Design the back and sides of a panelboard's box, grouted into a dry indoor wall; 5,000 a year. Datum: middle of the back's inside face, Y up, Z to the front.

- Two end walls, 357.6 mm wide, slip in with their outer faces at Y ±307.5. Their front flanges, 329.6 mm wide, end at Z 118.5, and the box must end level with them.
- Four posts with 8 mm shanks are welded in at (±95.5, ±194.5).
- A pan with 4.7 mm holes must be located at (±58, −159.5) and (±58, 11.5), and a larger breaker's pedestal likewise at (±70, 64.5) and (±70, 164.5).
- Pedestals for several main breakers stand at Z 1.5 on 3.9 mm tapping screws, 6.5 mm long under the head, through 1.2 mm feet: X −57, −51, 21, 51, 57; Y 47.5, 75.5, 103.5.

Contents and cover weigh up to 14 kg. The recess is 140 mm deep, and the cover allows 370 x 625 mm.

The end walls close top and bottom, so what remains is one channel, and I fold it from a single blank of 1.2 mm DC01: back, two sides and two lips turned inward. It is 360 mm wide and 615 mm long. The lips are 15 mm deep. They stiffen the front edges and leave 330 mm between them for the end walls' flanges.

At 5,000 a year a punch-laser machine and a brake do the work without a drawing die. Six embossed pads, 1.5 mm high, carry the pedestals. They also bring the screws forward: a 6.5 mm screw shows 2.6 mm behind the back, where on flat sheet it would show 4.1. All fifteen holes are pierced, so one box suits the whole range of mains.

Eight half-sheared pips, 4.5 mm across and 0.7 high, locate the pan and a larger main's pedestal without a jig. The posts get 8.2 mm holes. Powder coat follows welding.

CAD program (FreeCAD, mm):

```python
"""Box. Back, sides and front lips in one channel; Z = 0 is the inside of the back."""

import FreeCAD as App
import Part
from FreeCAD import Vector

SHEET, BEND = 1.2, 1.2  # enclosure steel and its inside bend radius
PLAY = 0.2  # on the diameter of moulded and punched pivots and seats
TRIM_H = 655
MIDDLE = TRIM_H / 2
BOX_W, BOX_H, BOX_FRONT, BOX_LIP = 360, 615, 118.5, 15  # 120 deep outside
PAD_LONG, PAD_WIDE, PAD_CORNER, PAD_HIGH = 44, 9, 3, 1.5  # embossed pads in the back, holed for the pedestals of several mains
PAD_X, PAD_Z, PAD_PITCH, PAD_HOLE, PAD_HOLES_X = 39, 403, 28, 3, (-57, -51, 21, 51, 57)
POST_X = 95.5
POST_Y = 194.5
POST_D = 8
PIP, PIP_HIGH = 4.5, 0.7  # half-sheared in the back; they place the pan, and the pedestal of a larger main
PAN_PIPS, PEDESTAL_PIPS = [(x, z) for x in (-58, 58) for z in (168, 339)], [(x, z) for x in (-70, 70) for z in (392, 492)]
SIDES = (-1, 1)


def levelled(points, height):
    """Places in the product's front view, as seen from an origin at that height."""
    return [(x, z - height) for x, z in points]


def rounded_box(x0, x1, y0, y1, z0, z1, axis, radius):
    """A box with its four edges along an axis rounded."""
    box = Part.makeBox(x1 - x0, y1 - y0, z1 - z0, Vector(x0, y0, z0))
    edges = [e for e in box.Edges if abs(e.tangentAt(e.FirstParameter).dot(axis)) > 0.9]
    return box.makeFillet(radius, edges)


def discs(diameter, start, end, centres):
    """Cylinders between two levels."""
    return [Part.makeCylinder(diameter / 2, end - start, Vector(x, y, start)) for x, y in centres]


def embossing(x, y):
    """A pad with 45 degree flanks above Z = 0, and a straight root within the sheet."""
    long, wide = PAD_LONG / 2 + PAD_HIGH, PAD_WIDE / 2 + PAD_HIGH
    pad = rounded_box(x - long, x + long, y - wide, y + wide, -SHEET / 2, PAD_HIGH, Vector(0, 0, 1), PAD_CORNER + PAD_HIGH)
    rim = [e for e in pad.Edges if e.BoundBox.ZMin > PAD_HIGH - 0.01]
    return pad.makeChamfer(PAD_HIGH, rim)


PAD_ROWS = [PAD_Z - MIDDLE + k * PAD_PITCH for k in (-1, 0, 1)]
POSTS = [(i * POST_X, j * POST_Y) for j in SIDES for i in SIDES]

# Channel
along = Vector(0, 1, 0)
outside = rounded_box(-BOX_W / 2, BOX_W / 2, -BOX_H / 2, BOX_H / 2, -SHEET, BOX_FRONT, along, BEND + SHEET)
inside = rounded_box(-BOX_W / 2 + SHEET, BOX_W / 2 - SHEET, -BOX_H / 2, BOX_H / 2, 0, BOX_FRONT - SHEET, along, BEND)
opening = Part.makeBox(BOX_W - 2 * BOX_LIP, BOX_H, BOX_FRONT, Vector(-BOX_W / 2 + BOX_LIP, -BOX_H / 2, BOX_FRONT / 2))
box = outside.cut(inside).cut(opening)

# Pads and pips, raised inside and hollow behind
pads = [embossing(x, y) for x in (-PAD_X, PAD_X) for y in PAD_ROWS]
pips = levelled(PAN_PIPS + PEDESTAL_PIPS, MIDDLE)
box = box.multiFuse(pads + discs(PIP, 0, PIP_HIGH, pips)).removeSplitter()
box = box.cut([pad.translated(Vector(0, 0, -SHEET)) for pad in pads])
box = box.cut(discs(PIP, -SHEET, PIP_HIGH - SHEET, pips))

# Holes
box = box.cut(discs(PAD_HOLE, -SHEET, PAD_HIGH, [(x, y) for x in PAD_HOLES_X for y in PAD_ROWS]))
box = box.cut(discs(POST_D + PLAY, -SHEET, 0, POSTS))

result = box.removeSplitter()
Part.show(result)
```
